One pair of rollers under a camera carriage must be adjustable sideways to take up play against the rail. Please design the bar that carries this pair. Datum: carriage centre and underside; +y points to the rail, whose face is at y 41.

The rollers hang on M4 screws at (±32, 36), with their middles 9.5 mm below the underside. Each loads the bar with up to 30 N, vertically and sideways.

The bar sits flush in the underside, in a recess 6 mm deep. The recess has a solid wall at y 28.9 to push against. Four M2.5 screws come down through 3.4 mm holes at (±22, 33.5) and (±22, 45.5). Keys can enter from the +y side through 3 mm holes at x ±15, 3 mm up.

A wire duct starts at x 38, and a contact block fills x 28 to 42 beyond y 44.9. A window of 21.6 x 10.2 mm, centred at y 38.5, goes up through the carriage, 16 mm high, and should not stay open. 1,500 a year.

Adjustment comes from two M3 set screws inside the bar. They press on the wall at y 28.9 and push the bar towards the rail. Each sits in 9 mm of thread, and a 2.5 mm bore runs on through the full 20 mm width, so a key reaches it from the rail side. The four M2.5 screws then clamp the bar; their 3.4 mm holes allow about 0.4 mm of movement either way.

I mill it from 6061 and anodise it red. It is 6 mm thick, which fills the recess and gives the M4 roller screws 6 mm of thread.

The plan is stepped. It is 73 mm long where the rollers hang, but only 52 mm beyond y 40.5, to pass the contact block. That wider middle is there for the second row of clamp screws, which keeps the bar from rocking under the rollers' load.

A 21 x 9 mm tab rises 15.8 mm and fills the window to 0.2 mm below the top.

The model, in CadQuery:

```python
"""Upper roller bar. Carries the far rollers; its tab comes up through a window of the carriage."""

import cadquery as cq

CORE = {3: 2.5}
ROLLER_X = 32
ROLLER_Y = 36
BAR_T = 6
PUSH_X = 15
PUSH_L = 8
UPPER_BAR_Y, LOWER_BAR_Y = (29.5, 49.5), (22, 40.5)
BODY_Z0 = 41
UPPER_BOLTS = [(x, y) for x in (-22, 22) for y in (33.5, 45.5)]
UPPER_TAB = (21, 9, 38.5, 56.8)  # length, width, y, top

FAR_ROLLERS = [(x, ROLLER_Y) for x in (-ROLLER_X, ROLLER_X)]

near, far = UPPER_BAR_Y
shoulder = LOWER_BAR_Y[1]
reach = ROLLER_X + 4.5
length, width, tab_y, top = UPPER_TAB

bar = (
    cq.Workplane("XY")
    .polyline([
        (-reach, near), (reach, near), (reach, shoulder), (26, shoulder),
        (26, far), (-26, far), (-26, shoulder), (-reach, shoulder),
    ])
    .close()
    .extrude(BAR_T)
    .edges("|Z")
    .fillet(3.5)
)

tab = (
    cq.Workplane("XY", origin=(0, tab_y, 0))
    .rect(length, width)
    .extrude(top - BODY_Z0)
    .edges("|Z")
    .fillet(1.5)
)

# On the axes of the bar's set screws
push_screws = [(x, BAR_T / 2) for x in (-PUSH_X, PUSH_X)]

result = (
    bar.union(tab)
    .copyWorkplane(cq.Workplane("XY", origin=(0, 0, BAR_T)))
    .pushPoints(FAR_ROLLERS)
    .hole(4, BAR_T)
    .copyWorkplane(cq.Workplane("XY", origin=(0, 0, BAR_T)))
    .pushPoints(UPPER_BOLTS)
    .hole(2.5, BAR_T)
    .copyWorkplane(cq.Workplane("XZ", origin=(0, near, 0)))
    .pushPoints(push_screws)
    .hole(3, PUSH_L + 1)
    .copyWorkplane(cq.Workplane("XZ", origin=(0, near, 0)))
    .pushPoints(push_screws)
    .hole(CORE[3], far - near)
)
```
